At the end of a robot's wrist, this part carries a force sensor, a small board and a connector. Datum: the tool face, z = 0, up toward the wrist; 0° is the connector's side.

- Wrist: 66 mm socket, 8.5 mm deep, mouth at z = 43.9; eight radial M3 screws at z = 48.1, the two beside 0° at ±32.5°, the rest every 45° from 67.5°.
- Sensor: 27 mm hub, top at z = 21.5, four M4 threads on a 19 mm circle at 45°; 3 mm diamond pins at radius 10.5, 180° and 270°, up to z = 24.5, relieved along the radius, so that they take torque but don't centre. Its rim reaches z = 19. Leads leave on the axis.
- Tool plate: 63 mm, with an O-ring at z = 10; it must not touch.
- Board: 55 mm, underside at z = 27.5, three M3 screws on a 47 mm circle at 60°, 180° and 300°; solder stands 1.4 mm below.
- Connector: M8 x 1, 10 mm collar, seat at x = 35.5, z = 34.

Load 5 kg, torque up to 41 Nm when the wrist's brake slips, IP54. 4,000 a year, no wider than 76 mm.

Nearly every surface is round about one axis, and 4,000 a year doesn't call for a casting tool. I turn it from 6061-T6 bar to 75 mm across, then mill and drill.

A web crosses the middle, 3 mm thick over the sensor. A 1.5 mm deep recess centres the hub. Four countersunk M4 screws, at about 3.5 kN each, hold 4 × 3.5 kN × 0.15 × 9.5 mm = 20 Nm by friction; the two pins take the rest of the 41 Nm. A 7 mm hole passes the leads.

Below, a 63.5 mm bore leaves 0.25 mm round the tool plate, so the load goes through the sensor, apart from the little that the O-ring takes as it closes the gap.

Above, the board lies on a ledge. Three reliefs, 3 mm deep, leave lands only at its screws and keep the solder 1.6 mm off the metal.

An 8 mm spigot enters the wrist. A milled flat, 11 mm high, seats the connector's collar.

The model, in build123d:

```python
"""Tool housing. A recess in its web centres the sensor's hub, and two dowels carry the wrist's torque"""

import math
from build123d import *

WRIST_3 = 99.6
WALL = 3.5
PLAY = 0.02  # taken off the radius of pilots and slip fits
BOND = 0.03  # epoxy gap a side
PITCH = {2: 0.4, 2.5: 0.45, 3: 0.5, 4: 0.7, 5: 0.8, 6: 1, 8: 1, 10: 1, 16: 1.5}  # from M8 on, fine threads
CLEAR = {2: 2.4, 2.5: 2.9, 3: 3.4, 4: 4.5, 6: 6.6}
SUNK_HEAD = 2.24
POINT = 140  # drill point
BAND, LIP_R, NECK_R, LIP, FLANK = 12, 47, 43.5, 2.4, 20
DOWEL = 3
SPIGOT = 8
SPIGOT_R = 33
RING_AT = 4.2
RING_SCREWS = 8
KEYED_BY = 10  # two screws of each ring stand so many degrees off their step, so that it fits one way only
SHIELD = 3
PILOT = 1.5
SNAP_RINGS = {"SB42": (43.2, 1.5, 2.3), "SB27": (27.8, 1.2, 2.1), "SW30": (29.2, 1.5, 2.3),  # for bores and shafts: groove diameter, thickness, width
              "SW24": (23.2, 1.2, 1.75), "SW20": (19.2, 1.2, 1.75), "SW16": (15.4, 1.2, 1.75)}
STAR_T = 1.3
LINING = 0.5
CLUTCH_PLATE = 0.8
MAGNET = 1.5
MAGNET_GAP = 1.8
LINED_PLATE = CLUTCH_PLATE + BOND + LINING
PIN_HEAD_H = 3
PIN_BELOW = 9.4
GUARD = 2
GUARD_GAP = 1.5
EYE = (2.5, 3.5)
BOARD = 1.6
WASHER = 0.5
HEAT_PLATE = 3
MID_POST = 7
SHIM = 0.2


class Size:
    """The sizes of one joint module: radii, and heights along its axis."""

    def __init__(self, **sizes):
        self.__dict__.update(sizes)
        self.inside = self.r - WALL
        self.cam_seat = self.ring + 1.3 + self.cam_seal[2] + self.cam_m
        self.shaft_end = self.cam_seat + 3
        self.nose = self.front[0] / 2 - 0.05
        self.front_top = self.front_z + self.front[2]
        self.rear_top = self.rear_z + self.rear[2]
        self.board = self.deck + SHIELD + self.low_post
        self.bore_ring, self.shaft_ring, self.clutch_ring = f"SB{self.front[1]}", f"SW{self.front[0]}", f"SW{2 * self.clutch_seat}"
        self.magnet = self.board - MAGNET_GAP - MAGNET
        self.clutch_top = self.magnet - SNAP_RINGS[self.clutch_ring][1] - 2 * self.cone[2]
        self.star = self.clutch_top - LINED_PLATE - STAR_T
        self.clutch = self.star - LINED_PLATE
        self.guard = self.star_r + GUARD_GAP + GUARD
        self.eye = self.guard + 0.4 + EYE[0] / 2
        self.pin_top = self.board - PIN_BELOW
        self.pin_foot = self.pin_top - PIN_HEAD_H - self.stem
        self.plate = self.board + BOARD + WASHER
        self.plate_top = self.plate + HEAT_PLATE
        self.steady_top = self.plate_top + 0.8
        self.hub = self.steady_top + SHIM
        self.cover = self.plate_top + MID_POST


LARGE = Size(
    name="Large", r=58, mouth=-65.8, face=-71.8, port=60, throat=37.5, crotch=(1.5, 1.2), flank=24,
    rim=34, slant=23.5, top=61.5, tilt=9, crown=1.5, edge=10, posts={45: 15, 135: 6, 225: 6, 315: 15}, post_r=50,
    # size 25 strain wave gear and output seal
    gear_r=55, ring_r=42.5, spline_r=32, roller=4, cam_w=9, ring=-62, race=-52, hat=-28, hat_pcr=51, ring_pcr=38.5,
    screws=12, ring_screws=16, m=4, hat_screw=35, ring_screw=12, cam_m=2.5, web=-67, seal_r=50, seal=(-65.3, 5), cam_seal=(22, 32, 5), drum=-12,
    # 85 mm motor; bearings as bore, outside, width
    stator_r=42.5, gap_r=26, rotor_bore=16.5, stack=(-11, 5), turns=4, sleeve=47, floor=-17, deck=11, rib=22,
    front=(30, 42, 7), front_z=-24, rear=(25, 37, 7), rear_z=8.3, steady=(17, 23, 4), tube_r=9.5, tube_bore=7,
    # brake pin and star; the ends of an arm's window as place and radius
    pin_r=47.5, pin_at=90, stem=30, star_r=45, star_arms=2, star_root=16, star_window=((21, 3.6), (33.5, 1.2)),
    # clutch; each disc spring as thickness, free and fitted height; the wave washer as thickness and free height
    clutch_seat=12, clutch_r=18, cone=(0.6, 1.35, 0.83), wave=(0.4, 1.6),
    # board and encoders
    low_post=15, board_r=53.5, board_flat=47.5, socket_row=41, magnet_r=17, disc_r=30, head_at=270, cover_r=38,
    sockets={"J4": -24, "J3": -16.5, "J1": -6, "J2": 7, "J5": 21}, feeds={"J1": "+48V", "J2": "+48V"}, poles=(2, 1),  # plus and minus of an XT30
)
SMALL = Size(
    name="Small", r=38, mouth=-46.2, face=-55.7, port=44, throat=28, crotch=(3, 1.5), flank=16,
    rim=24.7, slant=22, top=54.5, tilt=0, crown=1, edge=9, posts={60: 8, 180: 8, 300: 8}, post_r=29.5,
    # size 14 strain wave gear and output seal
    gear_r=35, ring_r=25, spline_r=18, roller=2.8, cam_w=6, ring=-42, race=-34, hat=-18.5, hat_pcr=32, ring_pcr=22,
    screws=8, ring_screws=8, m=3, hat_screw=22, ring_screw=10, cam_m=2, web=-47.2, seal_r=31, seal=(-44, 4), cam_seal=(14, 22, 4), drum=-7.5,
    # 50 mm motor
    stator_r=25, gap_r=15, rotor_bore=11, stack=(-8, 4), turns=2.6, sleeve=28.5, floor=-11.8, deck=8.5, rib=14,
    front=(20, 27, 4), front_z=-15.2, rear=(17, 26, 5), rear_z=6, steady=(10, 15, 4), tube_r=5.5, tube_bore=4,
    # brake and springs
    pin_r=28.5, pin_at=120, stem=18, star_r=25.6, star_arms=3, star_root=8, star_window=None,
    clutch_seat=8, clutch_r=12.5, cone=(0.35, 0.85, 0.53), wave=(0.25, 1.3),
    # board and encoders
    low_post=12, board_r=33.5, board_flat=28.5, socket_row=22.5, magnet_r=13, disc_r=14, head_at=240, cover_r=21,
    sockets={"J4": -18, "J3": -12.2, "J1": -4.6, "J2": 4.6, "J5": 15}, feeds={"J1": "+48V_IN", "J2": "+48V_OUT"}, poles=(1, 2),  # and of a JST VH
)
TOOL_R, TOOL_PROUD, TOOL_CHAMFER, TOOL_TOP = 37.5, 6.5, 2, WRIST_3 + SMALL.face
FACE_R = 31.5
TOOL_PLATE = 13.5
SENSOR_H = 8
SENSOR_HUB_PCR = 9.5
SENSOR_LEAD_R = 3.5
SENSOR_HUB_R = 13.5
HUB_DOWEL_R = 10.5
HUB_DOWELS = (180, 270)
TOOL_WEB, TOOL_LEDGE, TOOL_BOARD_R, TOOL_BOARD_PCR = 24.5, 27.5, 27.5, 23.5
LEDGE_RELIEF, LEDGE_RELIEF_SPAN = 10, 76  # width and degrees of the reliefs between the tool board's screws
CONNECTOR_Z, CONNECTOR_FLAT, CONNECTOR_FLAT_H, CONNECTOR_FLANK = 34, 35.5, 11, 30
X = Vector(1, 0, 0)
Z = Vector(0, 0, 1)
CUT = Mode.SUBTRACT


def sin(a):
    return math.sin(math.radians(a))


def cos(a):
    return math.cos(math.radians(a))


def tan(a):
    return math.tan(math.radians(a))


def polar(r, a, z=0):
    return Vector(r * cos(a), r * sin(a), z)


def spaced(n, first=None):
    """n angles round a circle, the first half a step from +x unless given."""
    return [(180 / n if first is None else first) + k * 360 / n for k in range(n)]


def profile(points):
    """A half section from corners (r, z). A third number breaks the corner: a chamfer, or a radius if negative."""
    corners, runs = [Vector(p[0], 0, p[1]) for p in points], []
    for k, (p, here) in enumerate(zip(points, corners)):
        size = p[2] if len(p) > 2 else 0
        back, on = (corners[k - 1] - here).normalized(), (corners[(k + 1) % len(points)] - here).normalized()
        reach = size if size >= 0 else -size / tan(back.get_angle(on) / 2)
        runs.append((here + back * reach, here + on * reach, size, -back))
    edges = []
    for k, (start, end, size, way) in enumerate(runs):
        edges.append(Edge.make_line(runs[k - 1][1], start))
        if size:
            edges.append(Edge.make_line(start, end) if size > 0 else Edge.make_tangent_arc(start, way, end))
    return Face(Wire(edges))


def hole(at, along, d, depth, **more):
    """A hole, with the depth of its full diameter. more: tap and tap_depth, countersink, ream, flat."""
    return dict(at=Vector(at), along=Vector(along), d=d, depth=depth, **more)


def tapped(at, along, m, thread, depth=None):
    return hole(at, along, round(m - PITCH[m], 2), depth or thread + 3 * PITCH[m], tap=m, tap_depth=thread)


def keyed(count):
    """A ring of screws, with the two beside +x moved apart."""
    first, *others, last = spaced(count)
    return [first + KEYED_BY, *others, last - KEYED_BY]


def radial_taps(r, z, count, m, wall):
    return [tapped(polar(r, a, z), polar(-1, a), m, wall + 2) for a in keyed(count)]


def drill(holes):
    """Cuts these holes in the part that is being built."""
    bits = []
    for h in holes:
        r = h["d"] / 2
        mouth = h.get("tap", h["d"]) / 2
        points = [(0, 0), (h.get("countersink", 2 * mouth) / 2, 0)]
        if "countersink" in h:
            points.append((mouth, h["countersink"] / 2 - mouth))
        if "tap" in h:
            points += [(mouth, h["tap_depth"]), (r, h["tap_depth"])]
        points += [(r, h["depth"]), (0, h["depth"] + (0 if h.get("flat") else r / tan(POINT / 2)))]
        bits.append(Plane(h["at"], z_dir=h["along"]).location * Solid.revolve(profile(points), 360, Axis.Z))
    for bit in bits:
        add(bit, mode=CUT, clean=False)


def lip(face, way):
    """A V-clamp's lip from its shoulder to its mating face, which looks along way."""
    root = LIP + (LIP_R - NECK_R) * tan(FLANK)
    return [(NECK_R, face - way * BAND / 2), (NECK_R, face - way * root), (LIP_R, face - way * LIP), (LIP_R, face, 0.3)]


def port_end(s, port):
    """The port's turned end along its own axis, from the shoulder to the face."""
    if s is LARGE:
        return lip(port + BAND / 2, 1)
    return [(SPIGOT_R - PLAY, port), (SPIGOT_R - PLAY, port + SPIGOT, 0.5)]


SENSOR_TOP = TOOL_PLATE + SENSOR_H


def tool_housing_holes():
    return [*(hole(polar(SENSOR_HUB_PCR, a, TOOL_WEB), -Z, CLEAR[4], 4, countersink=SUNK_HEAD * 4) for a in spaced(4)),
            *(hole(polar(HUB_DOWEL_R, a, TOOL_WEB), -Z, DOWEL, 4.5, ream=True) for a in HUB_DOWELS),
            *(tapped(polar(TOOL_BOARD_PCR, a, TOOL_LEDGE), -Z, 3, 9) for a in spaced(3)),
            *radial_taps(SPIGOT_R, TOOL_TOP + RING_AT, RING_SCREWS, 3, SPIGOT_R - SMALL.throat), tapped((CONNECTOR_FLAT, 0, CONNECTOR_Z), -X, 8, 10)]


def tool_housing_section():
    ledge = TOOL_BOARD_PCR - 3
    return profile([(FACE_R + 0.25, TOOL_PROUD, 0.8), (TOOL_R, TOOL_PROUD, TOOL_CHAMFER), (TOOL_R, TOOL_TOP, 0.3), *port_end(SMALL, TOOL_TOP), (SMALL.throat, TOOL_TOP + SPIGOT, 0.5),
                    (SMALL.throat, TOOL_LEDGE), (ledge, TOOL_LEDGE, 0.3), (ledge, TOOL_WEB), (SENSOR_LEAD_R, TOOL_WEB, 0.4), (SENSOR_LEAD_R, SENSOR_TOP, 0.4),
                    (SENSOR_HUB_R, SENSOR_TOP), (SENSOR_HUB_R, SENSOR_TOP - PILOT, 0.3), (FACE_R + 0.25, SENSOR_TOP - PILOT)])


def ledge_relief(angle):
    """The centre line of one relief in the tool board's ledge."""
    return Edge.make_circle(TOOL_BOARD_R - LEDGE_RELIEF / 2, start_angle=angle - LEDGE_RELIEF_SPAN / 2, end_angle=angle + LEDGE_RELIEF_SPAN / 2)


with BuildPart() as piece:
    revolve(tool_housing_section(), Axis.Z)
    with BuildSketch(Plane.XY.offset(TOOL_WEB)):  # the board lies on three lands, so its solder joints and vias stay clear of the metal
        for a in spaced(3, 0):
            SlotArc(ledge_relief(a), LEDGE_RELIEF)
    extrude(amount=TOOL_LEDGE - TOOL_WEB, mode=CUT)
    with BuildSketch(Plane.XZ), Locations((CONNECTOR_FLAT, CONNECTOR_Z)):
        floor, mouth = CONNECTOR_FLAT_H / 2, CONNECTOR_FLAT_H / 2 + 2.2 / tan(CONNECTOR_FLANK)
        Polygon((0, -floor), (2.2, -mouth), (2.2, mouth), (0, floor), align=None)
    extrude(amount=TOOL_R / 2, both=True, mode=CUT)
    drill(tool_housing_holes())

result = piece.part
```
